In a three-cell battery tray, the plus end of one cell has to be connected to the minus end of the next, along the tray's flat end wall. The two contact centres are 20 mm apart, each on a 3 mm shank with a head 5.8 mm across, and at least one of the two clamps this part to the wall. A third contact, 20 mm further along the same wall, takes one of the pack's leads. The part carries up to 5 A, must add no more than 0.5 mm to the length of the bay, and has 7 mm free on either side of the centres' line; the tray is used indoors, and the year's need is 6,000.

Five amps and half a millimetre of room suggest a flat strip of brass, 0.4 mm thick. At that volume a small press tool pierces and blanks it in one stroke, and nickel plating keeps the contact faces from tarnishing.

The strip is 7 mm wide, so it shows 0.6 mm all round the 5.8 mm heads. The narrowest section is beside a hole: (7 - 3.1) x 0.4 = 1.56 mm², or 3.2 A/mm² at 5 A, which is mild for so short a piece.

The holes are 3.1 mm, 20 mm apart, for an easy fit on the shanks. The ends are full half rounds about the holes, which makes the part 27 mm long with no corners to catch. It is the same either way round and either face up, so it can't be turned wrongly. It can still go on the wrong pair, since the lead's contact is also 20 mm from its neighbour, and there it would short two cells. It belongs on the two contacts without a lead, and each tray must be checked for that before any cell goes in.

The part in CadQuery (millimetres):

```python
"""Cell link. Joins one cell's plus to the next one's spring"""

import cadquery as cq

CELL_PITCH = 20
EYELET_D = 3
STRIP_T = 0.4
STRIP_W = 7
EYELET_HOLE_D = EYELET_D + 0.1

link = (
    cq.Workplane("XY")
    .slot2D(CELL_PITCH + STRIP_W, STRIP_W)
    .pushPoints([(-CELL_PITCH / 2, 0), (CELL_PITCH / 2, 0)])
    .circle(EYELET_HOLE_D / 2)
    .extrude(STRIP_T)
)

result = link
```
